Under the lid hangs a sprung metal platen, 56 x 46 mm, at 105 °C. Fingers must be kept off its edges. The same part has to centre the lid sideways as it shuts, because the hinge leaves 0.3 mm of play each way.

Measure down from the lid sheet's underside and sideways from the platen's axis; y runs rearward.
- Platen's lower face: 14.5 mm down when open, 12.5 mm when shut.
- Deck floor, lid shut: 16.5 mm down.
- Fixed 3 mm pin in the base: at (-12, 26), its tip 11.6 mm down when shut.
- Platen's leads: leave to the right, between y = 1 and 6.
- Lid sheet: 1.5 mm thick, with a 3.1 mm hole at (0, 32) and a slot of that width at (0, -32). M3 screws pass it at (±20, ±32).

The lid must still be flame-retardant here. Yearly quantity: 1,000.

A wall round the platen guards its edges, and its rear side happens to pass over the pin, so a notch there can do the centring.

The wall is 15.5 mm deep: 1 mm past the open platen and 1 mm short of the deck. It is 2 mm thick and stands 1.7 mm off the hot metal along the sides.

The notch is 6 mm wide at its mouth and narrows to 3 mm. It meets the pin 3.9 mm before the lid is shut. When the platen lands, with 2 mm to go, the lid is centred within 0.25 mm. A second notch, on the right, lets the leads out. It is 4 mm wide at its mouth, from y = 3 to 7, and the leads are brought through it together, in two layers. A notch that let them straight out would be at least 5 mm wide, and the platen's edge is less than 4 mm behind the wall's outer face, so a fingertip could reach in and be burnt. Into a 4 mm slot it reaches less than 2 mm (ISO 13857).

A 66 x 74 mm flange carries four screw holes and two 3 mm pegs. The rear peg locates in the hole; the front one, in its slot, only stops the part turning.

I mould it in PBT with 30% glass, flame-retardant, which stays stiff beside 105 °C. The walls have 1 degree of draft and the notches slope, so the mould needs no slides.

CAD program (FreeCAD, mm):

```python
"""Shroud. Reaches below the dropped platen, to keep fingers off its edges; it hangs from z = 0."""

import math

import FreeCAD as App
import Part
from FreeCAD import Vector

SHEET = 1.5
PILOT_X = -12
PILOT_D = 3
PLATEN_L = 56
PLATEN_W = 46
SHROUD_H = 15.5
PEG_HOLE = 3.1
BODY = 35
BODY_WALL = 6
SHROUD_PEGS = [Vector(0, s * (BODY - BODY_WALL / 2), 0) for s in (1, -1)]


def four(x, y, z=0):
    return [Vector(a, b, z) for a in (x, -x) for b in (y, -y)]


def rounded(length, width, r, z=0):
    """A rectangular wire with round corners, centred on the z axis."""
    x, y = length / 2 - r, width / 2 - r
    corners = (x, y, 0), (-x, y, 90), (-x, -y, 180), (x, -y, 270)
    arcs = [Part.makeCircle(r, Vector(a, b, z), Vector(0, 0, 1), turn, turn + 90) for a, b, turn in corners]
    edges = []
    for arc, following in zip(arcs, arcs[1:] + arcs[:1]):
        edges += [arc, Part.makeLine(arc.Vertexes[-1].Point, following.Vertexes[0].Point)]
    return Part.Wire(edges)


def prism(points, way):
    """Extrudes a polygon."""
    return Part.Face(Part.makePolygon(points + points[:1])).extrude(way)


def both(*half):
    """A symmetric outline from its right half."""
    return [*half, *[(-x, y) for x, y in reversed(half)]]


def shroud_body(inset=0):
    length, width, r = PLATEN_L + 8 - 2 * inset, PLATEN_W + 8 - 2 * inset, 10 - inset
    draft = SHROUD_H * math.tan(math.radians(1))
    low = rounded(length - 2 * draft, width - 2 * draft, r - draft, -SHROUD_H)
    return Part.makeLoft([low, rounded(length, width, r)], True, True)


def shroud_notches():
    leads = [(3, -SHROUD_H), (7, -SHROUD_H), (6.3, -4), (3.7, -4)]  # for the platen's leads, in two layers; too narrow for a fingertip
    fork = both((PILOT_D, -SHROUD_H), (PILOT_D / 2 + 0.18, 2 - SHROUD_H), (PILOT_D / 2, 5.5 - SHROUD_H))
    return [
        prism([Vector(0, y, z) for y, z in leads], Vector(PLATEN_L, 0, 0)),
        prism([Vector(PILOT_X + x, 0, z) for x, z in fork], Vector(0, BODY, 0))]  # on the base's fixed pin, it centres the lid sideways before the platen lands


flange = Part.Face(rounded(PLATEN_L + 10, 2 * BODY + 4, 9)).extrude(Vector(0, 0, -2))
shroud = shroud_body().fuse(flange).removeSplitter()
shroud = shroud.cut(shroud_body(2))
for notch in shroud_notches():
    shroud = shroud.cut(notch)
pegs = [Part.makeCylinder((PEG_HOLE - 0.1) / 2, SHEET - 0.2, place) for place in SHROUD_PEGS]
shroud = shroud.multiFuse(pegs)
for place in four(20, BODY - BODY_WALL / 2, -2):
    shroud = shroud.cut(Part.makeCylinder(3.4 / 2, 8, place))

result = shroud.removeSplitter()
Part.show(result)
```
